It joins a painting robot's elbow to the reducer that rolls the forearm, and holds that drive's gears in grease. Datum: roll axis and the reducer flange's seat; z forward, angles from up, anticlockwise seen from the front; mm.
- Elbow face at z −41: outline a 184 circle on the axis merged with a 144 circle 58 above. M6 threads on radius 83, every 40° except at the top; 6 mm pins on radius 80, a round one at 100° and a diamond one at 260°.
- Reducer: 128 pilot, 5 deep; flange 150 × 12, twelve M5 on 139.
- Forearm, 182 across, turns from z 21.
- Motor on the elbow face, 46 above the axis: 50 spigot, M5 on 70. Its 30 pinion drives a 66 gear at z −17 to −7.
- Shaft seal 25 × 35 × 7 behind the gear.
- Tilt 370 N m; solvent outside.
- Grease serviced from outside; 6 mm zeroing gauge, whose other pin enters the forearm at z 29 and 270°. 400 a year.

Two shapes meet here: the elbow's humped outline behind and the round forearm in front. The casting blends one into the other over its 60 mm length, so no ledge collects paint. That free form, at 400 a year, makes it a sand casting; A356 keeps the arm light. The cast hollow opens forward, so no core is needed.

From the front come the 128 mm pilot and a gear chamber 124 mm wide and 23 mm deep. The seal sits behind it on a 2 mm ledge. A 31 mm bore lets the pinion in from the motor's side.

The eight M6 screws pass beside the reducer's flange and are sunk to z −8, which leaves 33 mm of metal under their heads. With 370 N m of tilt the worst one sees about 1.2 kN.

Two plugged M10 ports, a quarter turn apart, let fresh grease in and old grease out. A reamed 6 mm hole near the front rim takes a zeroing gauge.

The model, in CadQuery:

```python
"""Roll housing."""

import math
import cadquery as cq

STOCK = 3  # machining stock on castings
DRAFT = 1.5
PITCH = {5: 0.8, 10: 1.5}
CLEAR = {6: 6.6}
SINK = {6: 11}
CENTRE = ((0, 0),)
Z = (0, 0, 1)


def ring(d, count, first=0.0, about=(0, 0)):
    """Evenly spaced points on a circle."""
    turns = [math.radians(first + 360 * k / count) for k in range(count)]
    return [(about[0] + d / 2 * math.cos(t), about[1] + d / 2 * math.sin(t)) for t in turns]


def polar(r, *angles):
    return [(r * math.cos(math.radians(a)), r * math.sin(math.radians(a))) for a in angles]


# The motor: its face lies on the back of the housing
SPIGOT, LIP, MOTOR_CIRCLE, MOTOR_SCREW = 50, 3, 70, 5

# The reducer: z = 0 is the face under the case's flange, the output looks to +z, the motor lies at +x
MODULE, PINION_TEETH, TEETH = 1, 28, 64
OFFSET = MODULE * (PINION_TEETH + TEETH) / 2
BODY, PILOT = 128, 5
FLANGE_D, FLANGE_T = 150, 12
BOLT_CIRCLE, BOLT_COUNT, BOLT, BOLT_LENGTH = 139, 12, 5, 25
CHAMBER = 23
WALL = 41  # the motor's face lies this far behind
SEAL_BORE, SEAL_D = 25, 35

SEAL_LEDGE = 2
GREASE_PLUG = 10
ZERO_D, ZERO_DEPTH = 6, 8  # each joint has a reamed hole in both its links; a two-pin gauge enters them when the axis is at zero
ROLL_FRONT, ROLL_D = 19, 184
ELBOW_NOSE = [(0, 0, 92), (0, 58, 72)]
ROLL_HUMP = [(-STOCK, 1), (14, 0.85), (30, 0.58), (42, 0.27), (52, 0.06), (ROLL_FRONT + WALL + STOCK, 0)]  # from its back, how much of the motor's hump is left
ROLL_SCREWS = polar(83, 40, 80, 120, 160, 200, 240, 280, 320)
ROLL_DOWELS = polar(80, 100, 260)
ROLL_SCREW_SEAT = -8


def turned(profile):
    """A body of revolution about z through the points (r, z)."""
    return cq.Workplane("XZ").polyline(profile).close().revolve(360, (0, 0, 0), (0, 1, 0))


def even(rows, count):
    """Rows at even steps, on curves that pass through the given ones and never overshoot them."""
    steps = [max(abs(v - u) for u, v in zip(a, b)) for a, b in zip(rows, rows[1:])]
    rates = [[(v - u) / h for u, v in zip(a, b)] for a, b, h in zip(rows, rows[1:], steps)]
    slopes = [rates[0], *([2 * p * q / (p + q) if p * q > 0 else 0 for p, q in zip(a, b)] for a, b in zip(rates, rates[1:])), rates[-1]]
    out = []
    for i in range(count):
        s, k = i * sum(steps) / (count - 1), 0
        while k < len(steps) - 1 and s > steps[k]:
            s, k = s - steps[k], k + 1
        t, h = s / steps[k], steps[k]
        out.append([(1 + 2 * t) * (1 - t) ** 2 * a + t * (1 - t) ** 2 * h * p + t * t * (3 - 2 * t) * b + t * t * (t - 1) * h * q
                    for a, b, p, q in zip(rows[k], rows[k + 1], slopes[k], slopes[k + 1])])
    return out


def flow(sections):
    """A smooth body through closed sections of as many points, each drawn in quarters so that the loft can't twist."""
    wires = []
    for section_points in sections:
        points, part = [cq.Vector(*p) for p in section_points] * 2, len(section_points) // 4
        way = [(points[k + 1] - points[k - 1]) * 0.5 for k in range(4 * part + 1)]
        wires.append(cq.Wire.assembleEdges([
            cq.Edge.makeSpline(points[k:k + part + 1], tangents=[way[k], way[k + part]], parameters=list(range(part + 1)), scale=False)
            for k in range(0, 4 * part, part)
        ]))
    return cq.Solid.makeLoft(wires)


def girth(circles, count):
    """How far a convex outline reaches on evenly spaced rays from the origin."""
    sides = [(u, v, max(x * u + y * v + r for x, y, r in circles)) for u, v in ring(2, 360)]
    return [min(h / (u * x + v * y) for u, v, h in sides if u * x + v * y > 0.1) for x, y in ring(2, count)]


def drilled(d, top, floor):
    point = d / 2 * math.tan(math.radians(20))
    return turned([(0, floor - point), (d / 2, floor), (d / 2, top), (0, top)])


def tapped(d, top, floor, further=0):
    """A thread and its core hole, which may go on so far, as a passage."""
    core = round(d - PITCH[d] + 0.001, 1) / 2
    end = floor - max(2 * PITCH[d], further)
    point = core * math.tan(math.radians(20))
    return turned([(0, end - point), (core, end), (core, floor), (d / 2, floor), (d / 2, top), (0, top)])


def placed(tool, plane, points=CENTRE):
    """The tool at each of the points on a plane."""
    shape = tool.val()
    return cq.Workplane(plane).pushPoints(points).eachpoint(lambda loc: shape.moved(loc), True)


def radial(r, z, turn):
    """A side that looks away from the axis, at a distance r from it."""
    x, y = polar(1, turn)[0]
    return cq.Plane(origin=(r * x, r * y, z), xDir=Z, normal=(x, y, 0))


ROLL_BACK = cq.Plane(origin=(0, 0, -WALL), xDir=(1, 0, 0), normal=(0, 0, -1))

# The casting, in the roll reducer's coordinates
rays = ring(2, 48)
hump = [r - ROLL_D / 2 for r in girth([(y, x, r) for x, y, r in ELBOW_NOSE], 48)]
rows = [(z - WALL, ROLL_D / 2 + 1 - z * math.tan(math.radians(DRAFT)), share) for z, share in even(ROLL_HUMP, 9)]
casting = flow([[(x * (r + share * out), y * (r + share * out), z) for (x, y), out in zip(rays, hump)] for z, r, share in rows])

# Back and rim faced
part = cq.Workplane(obj=casting).intersect(
    cq.Workplane("XY", origin=(0, 0, -WALL)).box(400, 400, WALL + ROLL_FRONT, centered=(True, True, False))
)

# Flange recess, pilot, gear chamber, and the seal's seat on a ledge
recess, pilot, chamber = FLANGE_D / 2 + 1, BODY / 2, BODY / 2 - 2
seal, ledge = SEAL_D / 2, SEAL_BORE / 2 + 3
part = part.cut(turned([
    (0, -WALL - 1), (ledge, -WALL - 1), (ledge, SEAL_LEDGE - WALL),
    (seal, SEAL_LEDGE - WALL), (seal, -CHAMBER - 0.8), (seal + 0.8, -CHAMBER),
    (chamber, -CHAMBER), (chamber, -PILOT),
    (pilot, -PILOT), (pilot, -1), (pilot + 1, 0),
    (recess, 0), (recess, ROLL_FRONT - 0.5), (recess + 0.5, ROLL_FRONT),
    (recess + 0.5, ROLL_FRONT + 1), (0, ROLL_FRONT + 1),
]))

# The motor's spigot and the way for its pinion
spigot, pinion = SPIGOT / 2, MODULE * (PINION_TEETH + 3) / 2
part = part.cut(turned([
    (0, -WALL - 1), (spigot + 1, -WALL - 1), (spigot + 1, -WALL), (spigot, 1 - WALL),
    (spigot, LIP + 1 - WALL), (pinion, LIP + 1 - WALL), (pinion, 1 - CHAMBER), (0, 1 - CHAMBER),
]).translate((OFFSET, 0, 0)))

# Screws from the rim
part = (
    part.copyWorkplane(cq.Workplane("XY", origin=(0, 0, ROLL_FRONT)))
    .pushPoints(ROLL_SCREWS)
    .cboreHole(CLEAR[6], SINK[6], ROLL_FRONT - ROLL_SCREW_SEAT)
)

# Threads for the case and the motor, and the dowels
case_thread = tapped(BOLT, 0, FLANGE_T - BOLT_LENGTH - 2 * PITCH[BOLT])
part = part.cut(placed(case_thread, cq.Plane.XY(), ring(BOLT_CIRCLE, BOLT_COUNT, 180 / BOLT_COUNT)))
part = part.cut(placed(tapped(MOTOR_SCREW, 0, -12), ROLL_BACK, ring(MOTOR_CIRCLE, 4, 45, (OFFSET, 0))))
part = part.cut(placed(drilled(6, 0, -10), ROLL_BACK, ROLL_DOWELS))

# Grease inlet and outlet: the thread for a plug, and the passage behind it
grease_port = tapped(GREASE_PLUG, 2, -12, further=(ROLL_D - BODY) / 2 + 4 - 12)
for turn in (180, 270):
    part = part.cut(placed(grease_port, radial(ROLL_D / 2, -14.5, turn)))

part = part.cut(placed(drilled(ZERO_D, 1, -ZERO_DEPTH), radial(ROLL_D / 2 - 0.5, ROLL_FRONT - 9, 270)))

result = part
```
